An indoor robot backs up to its charging dock, so the emergency stop and the brake-release handle in its rear panel each need a recess, and neither may stand more than 10 mm out of the panel. Both devices fit a 22.3 mm hole with a notch 3.2 mm wide that reaches 12.95 mm from the centre and takes their twist. The stop's 30 mm mushroom rises 23 mm from its seat and travels 4, to be struck by a palm; the handle has a 44 mm bar at the same height, to be pulled by fingers. The panel is 1.5 mm sheet with a circle of 82 mm free behind it, and 300 recesses are needed a year.

Depth settles the shape. Sunk 16 mm, the mushroom stands 7 mm out of the panel. Fully pressed, it is still 1.5 mm above the cup's own 1.5 mm lip, so a palm gets the whole stroke. The 56 mm bore leaves 13 mm for fingers round the mushroom and 6 mm past each end of the bar.

The cup is turned from 6061 bar. An M63×1.5 thread takes a locknut behind the panel, 70 mm across flats and 81 over its corners, which fits the free circle. A plain 63 mm pilot, 1.2 mm long, centres the cup in the sheet, and a 67 mm lip covers the hole's edge.

The notch is broached through the 2.5 mm floor.

The part in CadQuery (millimetres):

```python
"""Rear cup."""

import cadquery as cq

LEAD_IN = 0.5  # chamfer on both edges of the lip
CUP_LIP = 1.5
REAR_CUP = (67, 63, 56, 16)  # lip, thread, bore, depth: a palm has the whole stroke, and fingers go into the bore
CUP_FLOOR = 2.5
PANEL_HOLE, PANEL_KEY = 22.3, (3.2, 12.95)  # IEC 60947-5-1 control devices; width and reach of the notch for their lug

CUP_PILOT = 1.2
CUP_RELIEF = 3.5


def cup_corners(lip, thread, bore, depth):
    """The half section of the cup, by its corners (diameter, z)."""
    end, relief = -depth - CUP_FLOOR, thread - 2.4
    return [(PANEL_HOLE, end), (thread, end), (thread, -CUP_RELIEF), (relief, -CUP_RELIEF), (relief, -CUP_PILOT), (thread, -CUP_PILOT), (thread, 0), (lip, 0), (lip, CUP_LIP), (bore, CUP_LIP),
            (bore, -depth), (PANEL_HOLE, -depth)]


sizes = REAR_CUP

cup = (
    cq.Workplane("XZ")
    .polyline([(d / 2, z) for d, z in cup_corners(*sizes)])
    .close()
    .revolve(360, (0, 0), (0, 1))
    .faces(">Z").edges().chamfer(LEAD_IN)
    .faces("<Z").edges(cq.selectors.RadiusNthSelector(-1)).chamfer(1)
)

notch = (
    cq.Workplane("XY", origin=(0, 0, -sizes[3] - CUP_FLOOR))
    .box(PANEL_KEY[1], PANEL_KEY[0], CUP_FLOOR, centered=(False, True, False))
)

result = cup.cut(notch)
```
